Six posts stand on the deck of a racing quadcopter and carry its 0.55 kg computer stack through soft rubber dampers, so each must bear 18 N sideways, 39 mm above the deck, in a 20 g stop. All heights are from the deck: the stack's 3 mm plate has its underside at 37.6 mm, and the damper that grips it, 16 mm across with a 6 mm bore, has a 4.5 mm lobe below and above the plate, each to be squeezed to 4 mm between the post and a cap. An M3 screw comes up through the deck by 6 mm, an M4 screw holds the cap from above and enters the post by 7 mm, a fitter must be able to stop the post turning while he drives the lower screw, and 240 are used yearly.

The damper sets the heights. Its lower lobe ends at 37.6 - 4 = 33.6 mm, where the post needs a shoulder. The cap must stop at 37.6 + 3 + 4 = 44.6 mm, so the post ends there and the squeeze can't be overdone.

The shank is 7 mm in diameter and the neck 6 mm, to suit the damper's bore. That step alone would leave a ledge of only 0.5 mm under the rubber. A hexagon collar, 12 mm across flats and 3 mm thick, supports the lobe and also takes a spanner.

Turning from 6061-T6 hexagon bar leaves the collar's flats as they come. At the foot, 18 N × 39 mm = 0.7 N m on a 7 mm shank with a 3 mm thread inside gives 22 MPa. Both threads are 9 mm deep.

CAD program (build123d, mm):

```python
"""Damper post."""

from build123d import *

ARM_Z = 95
ARM_T = 6
DECK_T = 2
ARM_TOP = ARM_Z + ARM_T
DECK_TOP = ARM_TOP + DECK_T
EDGE_BREAK = 0.3  # chamfer round both ends of the post
BOARD_T = 1.6
CARRIER_Z = 121
MODULE_H = 18
MODULE_Z = CARRIER_Z + BOARD_T
SINK_Z = MODULE_Z + MODULE_H
SINK_T = 3
DAMPER_LOBE = 4.5
LOBE_SQUEEZE = 0.5
POST_D, POST_HEX, POST_COLLAR_T, POST_NECK_D, POST_THREAD = 7, 12, 3, 6, 9  # the collar is a hexagon for a spanner
POST_SHOULDER = SINK_Z - (DAMPER_LOBE - LOBE_SQUEEZE) - DECK_TOP
POST_L = POST_SHOULDER + SINK_T + 2 * (DAMPER_LOBE - LOBE_SQUEEZE)
DOWN = (Align.CENTER, Align.CENTER, Align.MAX)


def tapped_end(size, pitch, depth=POST_THREAD):
    """A blind thread down from the present place, with the drilled room under it."""
    Cylinder(size / 2, depth, align=DOWN, mode=Mode.SUBTRACT)
    Cylinder((size - pitch) / 2, depth + 2, align=DOWN, mode=Mode.SUBTRACT)


body, neck = POST_D / 2, POST_NECK_D / 2
with BuildPart() as post:
    with BuildSketch(Plane.XZ):
        Polygon((0, 0), (body - EDGE_BREAK, 0), (body, EDGE_BREAK), (body, POST_SHOULDER),
                (neck, POST_SHOULDER), (neck, POST_L - EDGE_BREAK), (neck - EDGE_BREAK, POST_L), (0, POST_L), align=None)
    revolve(axis=Axis.Z)
    with BuildSketch(Plane.XY.offset(POST_SHOULDER)):
        RegularPolygon(POST_HEX / 2, 6, major_radius=False)
    extrude(amount=-POST_COLLAR_T)
    with Locations((0, 0, POST_L)):
        tapped_end(4, 0.7)
    with Locations(Location((0, 0, 0), (180, 0, 0))):
        tapped_end(3, 0.5)

result = post.part
```
